On each side of a hand truck a steel lock plate is screwed to the outside of an aluminium rail, and this part goes between them to hold the plate off. The rail's face is 38 mm high and 147 mm from the truck's middle; the ends of folding gear pass behind the plate at 146 mm, can float 2.8 mm outward (1 mm with the gear and 1.8 mm within it), and need at least 1.5 mm left. From the handle's 15.9 mm pivot pin, which passes through, M6 screws sit 38 mm ahead and behind, a plastic strip in the rail's face ends 20 mm ahead with a cut edge that should be hidden, and other screw heads that must stay reachable begin 61 mm behind. It is clamped, sees rain, and is needed 6,000 times a year.

The gear can reach 148.8 mm, 1.8 mm beyond the rail's face, so the plate needs at least 3.3 mm under it. A 2 mm sheet would leave only 0.2 mm of clearance, 1.3 mm too little, so the pad is cut from 4 mm sheet, which leaves 2.2 mm. The plate then stands 2 mm further out than on a 2 mm pad, and I ask the designers of the parts around it to follow: the pivot pin and whatever else passes through the plate must reach 2 mm further on each side, and the M6 screws go from 40 to 45 mm long. The plate's front flange must come down from 14 to 12 mm, because the handle's leg swings past its edge with only 2 mm to spare and would otherwise rub on it. As the handle folds, the end of a screw through each leg also passes over the plate's rear edge. Its gap would shrink from 3.1 to 1.1 mm, which the handle's play and the screw's tolerance could all but use up, so I ask for that screw to go in from the inner side, where its low head leaves 5.6 mm. One wide pad is better than loose washers: it can't be left off one screw, and it bears on the rail over its whole length.

I laser-cut it from S235, tumble it and zinc plate it. It is 34 mm high, inside the rail's 38. It starts 72 mm ahead of the pin, which covers the strip's end and the front screw, and stops 55 mm behind, short of the other screw heads.

The three holes are 6.8 mm for the screws and 16.45 mm for the pin. They are loose, so the pad only spaces and clamps, and doesn't carry the pin.

The model, in CadQuery:

```python
"""Lock pad."""

import cadquery as cq

SHEET = 4  # holds the lock plate clear of the folding gear's ends
M6_HOLE = 6.6
FILLER_FROM, FILLER_TO = -70, 59
TRUNNION_HOLE = 16.25
LOCK_BOLT = 38

FILLER_HOLES = [(M6_HOLE, -LOCK_BOLT), (TRUNNION_HOLE, 0), (M6_HOLE, LOCK_BOLT)]

pad = (
    cq.Workplane("XY", origin=(FILLER_FROM - 2, 0, 0))
    .box((FILLER_TO - 4) - (FILLER_FROM - 2), 2 * 17, SHEET, centered=(False, True, False))
    .edges("|Z and <X").fillet(16)
    .edges("|Z and >X").fillet(8)
)
for diameter, x in FILLER_HOLES:
    pad = pad.cut(cq.Workplane("XY").center(x, 0).circle(diameter / 2 + 0.1).extrude(SHEET))

result = pad
```
